A patient wears a small control box with a stop button and a rocker where the sound hand reaches it. This part closes the back of the box and hangs it on a strap.

Datum: the middle of the case's open edge, z into the case.

- The case is 72 × 34 mm outside, with 5 mm corner radii and 2 mm walls.
- Two bosses with 2.4 mm pilot holes, 10 mm deep, stand at y = ±10.5 on the middle line. They begin at z = 3.
- The strap is 25 mm wide and runs across the back, in and out beyond the case's long sides.
- A hard slap on the stop button must not shift the case on this part.
- Nothing may stick out on the side toward the body.
- Indoors; opened only for repair; ten a year.

The strap needs slots outside the case, so the lid is wider than what it closes: 72 × 52 mm, 2 mm thick. Each slot is 27 × 3 mm and starts 2.5 mm from the case's side, with 3.5 mm of material beyond it.

A rim 1.5 mm high fits inside the case's walls with 0.3 mm of play. It guides the case into place. The screws have only 0.15 mm round them in their 3.2 mm holes, so they stop a sideways knock before the rim does. Each bears on 2 mm of PA12: 2.9 × 2 = 5.8 mm², which at 45 MPa carries about 260 N, or 520 N for the two. A slap on the button mostly presses the case onto the lid, and only its sideways share comes on them. Where that share beats the friction, though, the case shifts 0.15 mm before the screws bear, and it must not shift: as drawn, the lid misses this need. The rim must get two ribs on each of its four sides, 4 mm wide, 1.5 mm high and 0.4 mm proud, filed until the case just presses on. They take up the 0.3 mm of play, and the two on a side bear on 2 × 4 × 1.5 = 12 mm², which at 45 MPa carries 540 N.

The bosses begin 3 mm inside the case. Two cups, 8.4 mm across, rise from the lid to meet them, and each is hollow from the back. A 2.9 × 9.5 mm tapping screw lies in it with its 2.4 mm head in a 3 mm recess, so nothing touches the wearer. 7.5 mm of the screw reach into the boss.

Slots, rim and cups come out of one sintering in PA12, with no tool to pay for at this number.

CAD program (CadQuery, mm):

```python
"""Pendant lid; origin in the middle of its outer face, 2 mm outside the case's open edge, z into the case."""

import cadquery as cq

SHELL = 2
PENDANT = (72, 34, 40)
PENDANT_R = 5
LID_W, LID_SLOT, LID_SLOT_Y, LID_BOSS, LID_SCREW_Y, LID_SCREW_Z = 52, (27, 3), 21, (8.4, 5), 10.5, 3  # slots for a 25 mm strap
LID_SCREWS = [(0, s * LID_SCREW_Y) for s in (-1, 1)]


def pendant_outline(inset):
    return (
        cq.Sketch()
        .rect(PENDANT[0] - 2 * inset, PENDANT[1] - 2 * inset)
        .vertices()
        .fillet(PENDANT_R - inset)
    )


plate = (
    cq.Workplane("XY")
    .box(PENDANT[0], LID_W, SHELL, centered=(True, True, False))
    .edges("|Z")
    .fillet(PENDANT_R)
)
slots = (
    cq.Workplane("XY")
    .pushPoints([(0, -LID_SLOT_Y), (0, LID_SLOT_Y)])
    .slot2D(*LID_SLOT)
    .extrude(SHELL)
)

# A rim locates the case, and two cups take the screws' heads
rim = (
    cq.Workplane("XY", origin=(0, 0, SHELL))
    .placeSketch(pendant_outline(SHELL + 0.3))
    .extrude(1.5)
    .cut(
        cq.Workplane("XY", origin=(0, 0, SHELL))
        .placeSketch(pendant_outline(SHELL + 1.8))
        .extrude(1.5)
    )
)
bosses = cq.Workplane("XY").pushPoints(LID_SCREWS).circle(LID_BOSS[0] / 2).extrude(LID_BOSS[1])

result = (
    plate.cut(slots)
    .union(rim)
    .union(bosses)
    .faces("<Z")
    .workplane(origin=(0, 0, 0))
    .pushPoints(LID_SCREWS)
    .cboreHole(2 * 1.6, 2 * 3, LID_SCREW_Z)
)
```
